- Presses a bare line conductor on a copper terminal of an outdoor fuse cutout. The conductor is bent to an eye round an M8 bolt, between terminal and jaw.
- Conductors: stranded, 25 mm² (about 6.4 mm thick) to 50 mm² (about 9 mm).
- Datum: the bolt's axis and the terminal's face. The nut presses on the jaw through an 18 mm washer.
- The terminal is 4 mm thick. One edge lies 15 mm from the axis; on some terminals this edge is the floor of a notch only 10 mm wide. The opposite edge lies 15 to 18 mm away.
- Along the terminal, the flat face reaches at least 14 mm to each side of the axis.
- The jaw must not turn with the nut, and strands must not spread out from under it.
- The conductor pulls away from the terminal with 150 N.
- Rain, ice and dust for decades.
- Two per cutout, 40,000 a year.

This jaw carries force and no current that matters, so it is stamped from 3 mm mild steel and galvanised. It is a 24 mm wide plate with a 9 mm bolt hole and two bent ends.

- **Heel:** one end is turned toward the terminal over the full width and keeps the strands in. It leaves 14.5 mm beside the bolt, so a 50 mm² conductor has 5.5 mm to spread.
- **Gap:** the heel passes the terminal's edge as the tab does, so the plate presses on the conductor alone. A heel that landed with 6 mm between plate and terminal would take force off the thinnest conductor. That is 6.4 mm thick, but its seven strands are only 5.8 mm high where two lie side by side, and the nut presses them flatter still. A shorter heel is no cure: these strands pressed into two layers are only 4 mm high, and a heel that low ends below the middle of a 9 mm conductor, whose strands would ride over it. The heel's inner face therefore lies 18.5 mm from the axis and is 11.5 mm high. It clears even the edge at 18 mm, and with a 9 mm conductor it still reaches 2.5 mm past the terminal's face.
- **Fitting test:** where the terminal's edge lies at 15 mm, 3.5 mm stay open between edge and heel. Seven strands pressed into two layers reach 12.5 mm from the axis with 25 mm², but 16 mm with 50 mm². A fitting test with both must show that no strand slips off the edge there.
- **Tab:** the other end narrows to 9 mm and hooks past the terminal's edge with 0.5 mm of play, also in the notch. This stops the jaw from turning. With a 9 mm conductor it still reaches 2.5 mm past the terminal's face.
- **Thickness:** the washer reaches 9 mm from the axis and the eye's middle lies at 7 to 8.5 mm. The nut's force therefore goes almost straight through, with little bending.

CAD program (FreeCAD, mm):

```python
"""Clamp jaw. A bare conductor is bent to an eye round the bolt, between jaw and terminal; heel and tab keep its strands in. A cable lug takes the jaw's place.

Origin: on the bolt's axis, at the plate's mid-thickness. Heel and tab point to +Z, toward the terminal, whose face lies 1.5 mm plus the conductor's thickness above the origin.
"""

import FreeCAD as App
import Part
from FreeCAD import Vector

BOLT_HOLE = 9
UPPER_W = 30
JAW_T, JAW_W, JAW_R, JAW_TAB_W, JAW_PLAY = 3, 24, 3, 9, 0.5
JAW_HEEL, JAW_TAB, JAW_NECK = -20, (UPPER_W + JAW_T) / 2 + JAW_PLAY, 11  # heel and tab pass the terminal's edges, so neither lands on it
JAW_PATH = [(JAW_HEEL, 13), (JAW_HEEL, 0), (JAW_TAB, 0), (JAW_TAB, 13)]


def strip(path, thickness, width, radius):
    """A U-shaped strip bent along a middle line in XZ, with that inside radius."""
    (left, left_top), (_, base), (right, _), (_, right_top) = path
    t = thickness / 2
    points = [
        (left - t, left_top),
        (left - t, base - t),
        (right + t, base - t),
        (right + t, right_top),
        (right - t, right_top),
        (right - t, base + t),
        (left + t, base + t),
        (left + t, left_top),
    ]
    points.append(points[0])
    profile = Part.makePolygon([Vector(x, -width / 2, z) for x, z in points])
    body = Part.Face(profile).extrude(Vector(0, width, 0))
    # the bends: inside, then outside
    for z, r in ((base + t, radius), (base - t, radius + thickness)):
        bends = [e for e in body.Edges
                 if abs(e.CenterOfMass.y) < 1e-4 and abs(e.CenterOfMass.z - z) < 1e-4]
        body = body.makeFillet(r, bends)
    return body


jaw = strip(JAW_PATH, JAW_T, JAW_W, JAW_R)
for side in (-1, 1):
    cut_w = JAW_W - JAW_TAB_W
    corner = Vector(JAW_NECK, side * JAW_W / 2 - cut_w / 2, -JAW_W)
    jaw = jaw.cut(Part.makeBox(JAW_W, cut_w, 2 * JAW_W, corner))
jaw = jaw.cut(Part.makeCylinder(BOLT_HOLE / 2, 2 * JAW_T, Vector(0, 0, -JAW_T)))

result = jaw.removeSplitter()
Part.show(result)
```
